Under a robot's head hangs a thin plastic bowl that turns with the neck, and this part holds it in place. Take the underside of the neck's fork as the datum: it has two M4 threads, 23 mm either side of the shaft. The shaft, 24.97 mm in diameter, runs down through the middle. The bowl's flat floor is 3 mm thick, has a 30 mm bore, and its inner face lies 26.5 mm below the datum. The head's rim moves 2 mm outside the bowl, so the bowl must stay centred on the shaft. Two screw heads under the fork leave a room of 74 mm in diameter around the shaft. The load is little more than the bowl's own weight, at up to 60°/s, indoors. 100 a year.

Centring decides this part, and a lathe makes the bore, the spigot and one face concentric in one clamping. Acetal bar turns well, is light and does not mark the shaft.

The body is 58 mm across and 26.5 mm high, which fills the space between fork and bowl. Below it a 29.6 mm spigot, 2.5 mm long, enters the bowl's 30 mm bore and stays inside its 3 mm floor.

The bore is 25.2 mm. With 0.12 mm of play at the shaft and 0.2 at the spigot, the bowl can sit 0.32 mm off centre at worst, against the 2 mm gap to the rim.

Two 4.5 mm holes let long M4 screws pass from the bowl through the hub into the fork, so one pair of screws clamps all three. The 58 mm diameter leaves 3.7 mm of wall outside these holes.

The part in FreeCAD (millimetres):

```python
"""Bowl hub."""

import FreeCAD as App
import Part
from FreeCAD import Vector

SIDES = (1, -1)
CLEAR = {3: 3.4, 4: 4.5, 5: 5.5, 6: 6.6, 8: 9, 10: 11}  # ISO 273 medium
HEAD_WALL = 3
BEARING_6805 = (25, 37, 7)
FORK_Z = 1228
BOWL_Z = (1198.5, 1254)
BOWL_SCREW_X = 23
BOWL_HUB_D = 58
BOWL_BORE = 30


def rod(d, z0, z1, place=(0, 0)):
    x, y = place
    return Part.makeCylinder(d / 2, z1 - z0, Vector(x, y, z0))


def bore(shape, d, z0, z1, places=((0, 0),)):
    return shape.cut([rod(d, z0, z1, place) for place in places])


def turned(profile):
    """A piece of revolution about z, from its (radius, z) outline."""
    points = [Vector(r, 0, z) for r, z in profile]
    face = Part.Face(Part.makePolygon(points + points[:1]))
    return face.revolve(Vector(0, 0, 0), Vector(0, 0, 1), 360)


def both(points):
    return [(side * x, y) for side in SIDES for x, y in points]


BOWL_SCREWS = both([(BOWL_SCREW_X, 0)])
HUB_H, HUB_R, HUB_SPIGOT = FORK_Z - BOWL_Z[0] - HEAD_WALL, BEARING_6805[0] / 2 + 0.1, BOWL_BORE / 2 - 0.2
BOWL_HUB = [(HUB_R + 0.5, -2.5), (HUB_SPIGOT - 0.5, -2.5), (HUB_SPIGOT, -2), (HUB_SPIGOT, 0), (BOWL_HUB_D / 2, 0), (BOWL_HUB_D / 2, HUB_H), (HUB_R, HUB_H), (HUB_R, -2)]


def make_bowl_hub():
    """It hangs the neck bowl under the fork, and centres it on the shaft.

    z = 0 is the inner face of the bowl's floor, and z points up: the fork's underside lies at z = 26.5.
    """
    hub = turned(BOWL_HUB)
    return bore(hub, CLEAR[4], 0, HUB_H, BOWL_SCREWS)


result = make_bowl_hub()
Part.show(result)
```
